Pulled with about 60 N, the moving core of an oil-filled solenoid slides in an 18 mm bore and pushes a rod that sets a valve's pressure. Taking the fixed pole's face as datum, a 1 mm washer, 10 mm across, lies between pole and core, the rear stop face, a ring with a 15 mm opening, is at 42.5 mm, and the core needs 2 mm of working stroke and 1.5 mm of free travel behind it. The rod has a 7.5 mm shoulder in front of the washer and a 4.02 mm tenon that reaches 7 mm into the core; a light spring, 6.5 mm across, bears on the core from a face at 48 mm and is 15 mm long at rest. Two split guide rings, 4 mm wide and 1 mm thick, run at 17.94 mm diameter, oil must pass from end to end with some damping, and output is 3,000 a year.

Small changes of current must move this core, so friction matters as much as pull. Its steel is 17.6 mm across and never touches the bore: two guide rings in grooves 15.94 mm across stand 0.17 mm proud. They sit 21.5 mm apart, which keeps the core straight and the magnetic gap even.

Nothing is welded to it, so it can be free-cutting steel, which suits a part with this much turning and drilling.

The length is 38 mm: 42.5 less the washer and 3.5 mm of travel. The rod's tenon is pressed into a 4 mm hole, while the push itself goes through the washer to the rod's shoulder. A 7 mm pocket, 8 mm deep, holds the rear spring.

Oil trapped behind the core would lock it. Two 2.5 mm ways run 25 mm in from the rear and narrow to 1.6 mm for the rest, which lets the oil through but damps the motion.

The model, in CadQuery:

```python
"""Armature. z = 0 is its front face, 3 mm behind the pole's face at rest; z rises to the rear."""

from math import radians, tan
import cadquery as cq

DRILL_POINT = 140
TUBE_BORE = 18
ARMATURE_D = 17.6
ARMATURE_L = 38
TENON_D = 4
TENON_L = 8
BAND_AT = (11.5, 33)
BAND_T = 1
BAND_PLAY = 0.06
BAND_GROOVE = 4.2
BAND_ROOT = TUBE_BORE - 2 * BAND_T - BAND_PLAY
OIL_R, OIL_D, OIL_DEPTH, RESTRICTOR_D, BIAS_D, BIAS_DEPTH = 5.75, 2.5, 25, 1.6, 7, 8


def drill(d, depth):
    """A hole down from the origin that ends in the drill's point."""
    point = d / 2 / tan(radians(DRILL_POINT / 2))
    return (
        cq.Workplane("XZ")
        .polyline([(0, 0), (d / 2, 0), (d / 2, -depth), (0, -depth - point)])
        .close()
        .revolve(360, (0, 0), (0, 1))
    )


def groove(root, z, width):
    """A groove round the z axis."""
    return (
        cq.Workplane("XY", origin=(0, 0, z - width / 2))
        .circle(root)
        .circle(root / 2)
        .extrude(width)
    )


armature = (
    cq.Workplane("XY")
    .circle(ARMATURE_D / 2)
    .extrude(ARMATURE_L)
    .faces("<Z or >Z")
    .edges()
    .chamfer(0.2)
)
for z in BAND_AT:
    armature = armature.cut(groove(BAND_ROOT, z, BAND_GROOVE))

armature = armature.cut(drill(TENON_D, TENON_L + 1).rotate((0, 0, 0), (1, 0, 0), 180))

armature = (
    armature.faces(">Z")
    .workplane(origin=(0, 0, ARMATURE_L))
    .hole(BIAS_D, BIAS_DEPTH)
    .pushPoints([(OIL_R, 0), (-OIL_R, 0)])
    .hole(RESTRICTOR_D)
)
for x in (OIL_R, -OIL_R):
    armature = armature.cut(drill(OIL_D, OIL_DEPTH).translate((x, 0, ARMATURE_L)))

result = armature
```
